- The job: close the front of a small camera quadcopter and hold the camera's bezel. 50,000 a year.
- Datum: floor z 0, middle of the craft x 0, forward is −y; mm.
- Behind it: the frame's front wall at y −37.5, leaning back 1° above and below z 14. The body there is 26.6 wide, from z 5.8 to 27.2, and the outsides should run together.
- Two openings in that wall, 3.1 wide, lead to bosses that face down at z 17.4, with 1.1 holes at x ±10.85, y −34.5.
- Bezel: front part 18.6 x 11.6 with 3 mm corners, centred at z 15.7, tapering forward by 8°; behind it a flange of 19.6 x 12.6, with a notch in each end, 2.3 high about z 16.4 and in to x ±9.2, where the nose's fixings may pass. Foam pushes it forward with about 2 N.
- The lens ends at y −43, and nothing may stand ahead of it.
- Nose-first falls from 1 m, craft of 79 g.

The window looks forward and the fixing holes point up, so I mould the nose in ABS along y and let two slides form the lugs and their holes.

It is a hollow cap 5.5 long, which narrows from the body's outline to 21.6 x 14 at the front, level with the lens. The front wall is 1 mm, with a straight window of 18.6 x 11.6. The bezel's taper wedges into it from behind and its flange stops on the wall, so the foam's push holds it without glue.

Two lugs, 3 wide and 2 thick, reach 4.7 behind the rim and lie under the frame's bosses. A 1.4 x 5 screw through each 1.6 hole gets 3 mm of thread. The lugs' roots run forward inside the cap to its front wall.

The rim follows the wall's lean above z 14 and bears on it there in a nose-first fall, so the screws do not carry the blow.

The model, in build123d:

```python
"""Nose."""

import functools
import math
from build123d import *

WALL = 1.0
DRAFT = 1.0
SPLIT = 14  # the frame's two shells meet at this height
LEAD_IN = 0.3
FRONT = -37.5
FULL_TOP, FULL_BELLY = 3.7, 4.5  # 2 is an ellipse, 6 nearly square
NOSE = [(FRONT + 0.3, 13.35, 27.3, 5.75, FULL_TOP), (-39.3, 12.8, 26.1, 6.5, 3.8), (-41, 12.1, 24.8, 7.4, 4), (-42.3, 11.4, 23.7, 8.3, 4.3), (-43, 10.8, 22.9, 8.9, 4.6)]
NOSE_TIP = NOSE[-1][0]
WINDOW_W, WINDOW_H, WINDOW_R, WINDOW_Z = 18.6, 11.6, 3, 15.7
LUG_X, LUG_W, LUG_Z, LUG_T, LUG_SCREW_Y, LUG_END = 10.85, 3, 15.4, 2, -34.5, -32.8  # two screws clamp the nose's lugs to the upper shell
CLEAR_D = 1.6
NOSE_SCREWS = [(LUG_X, LUG_SCREW_Y), (-LUG_X, LUG_SCREW_Y)]
SLOPE = math.tan(math.radians(DRAFT))


def arch_edge(half, high, full, lean=SLOPE):
    """Half a superellipse from (half, 0) over (0, high) to (-half, 0), leaning in as the body's sides do."""
    points = []
    for k in range(13):
        turn = math.pi * k / 12
        c, s = math.cos(turn), math.sin(turn)
        reach = (abs(c) ** full + abs(s) ** full) ** (-1 / full)
        points.append(Vector((half - lean * abs(high) * s * reach) * c * reach, high * s * reach))
    pace = 2 * math.tan(math.pi / 24)
    ways = [Vector(-lean * abs(high), way * high) * pace for way in (1, -1)]
    return Edge.make_spline(points, ways, parameters=list(range(13)), scale=False)


def facing(y, z=0):
    """A plane across the craft that looks forward."""
    return Plane((0, y, z), x_dir=(1, 0, 0), z_dir=(0, -1, 0))


def nose_section(y, half, top, bottom, full):
    return facing(y, SPLIT) * Face(Wire([arch_edge(half, top - SPLIT, full), arch_edge(half, bottom - SPLIT, FULL_BELLY)]))


def nose_window():
    with BuildPart() as window:
        with BuildSketch(facing(NOSE_TIP + WALL + 0.5, WINDOW_Z)):
            RectangleRounded(WINDOW_W, WINDOW_H, WINDOW_R)
        extrude(amount=WALL + 1)
    return window.part


def behind_front(reach=40):
    """All that lies behind the upper shell's front wall, which leans back from the split, and behind the lower shell's front edge."""
    with BuildPart() as solid:
        with BuildSketch(Plane.YZ):
            with BuildLine():
                Polyline((FRONT, SPLIT), (FRONT + reach * SLOPE, SPLIT + reach), (0, SPLIT + reach), (0, SPLIT - reach), (FRONT, SPLIT - reach), close=True)
            make_face()
        extrude(amount=reach, both=True)
    return solid.part


@functools.cache
def nose_closed():
    """The nose before its window. Its rim seats on the upper shell's front wall."""
    ledge = NOSE_TIP + WALL
    inside = [NOSE[0], NOSE[1], (ledge, 11.4, 23.7, 8.1, 4.2)]
    with BuildPart() as room:
        loft([nose_section(y, half - 1.1 * WALL, top - 1.2 * WALL, bottom + 1.1 * WALL, full) for y, half, top, bottom, full in inside])
        with BuildSketch(facing(FRONT, LUG_Z + LUG_T / 2)):  # the lugs' roots
            with GridLocations(2 * LUG_X, 0, 2, 1):
                Rectangle(LUG_W, LUG_T)
        extrude(amount=FRONT - NOSE_TIP, taper=-0.55, mode=Mode.SUBTRACT)
    with BuildPart() as lugs:
        with BuildSketch(Plane.XY.offset(LUG_Z)):
            with Locations((LUG_X, LUG_END)):
                Rectangle(LUG_W, LUG_END - FRONT, align=(Align.CENTER, Align.MAX))
            chamfer(vertices().group_by(Axis.Y)[-1], LEAD_IN)
            with Locations(NOSE_SCREWS[0]):
                Circle(CLEAR_D / 2, mode=Mode.SUBTRACT)
        extrude(amount=LUG_T)
        mirror(about=Plane.YZ)
    with BuildPart() as nose:
        loft([nose_section(*row) for row in NOSE])
        add(room.part, mode=Mode.SUBTRACT)
        add(behind_front(), mode=Mode.SUBTRACT)
        add(lugs.part)
    return nose.part


with BuildPart() as nose:
    add(nose_closed())
    add(nose_window(), mode=Mode.SUBTRACT)

result = nose.part
```
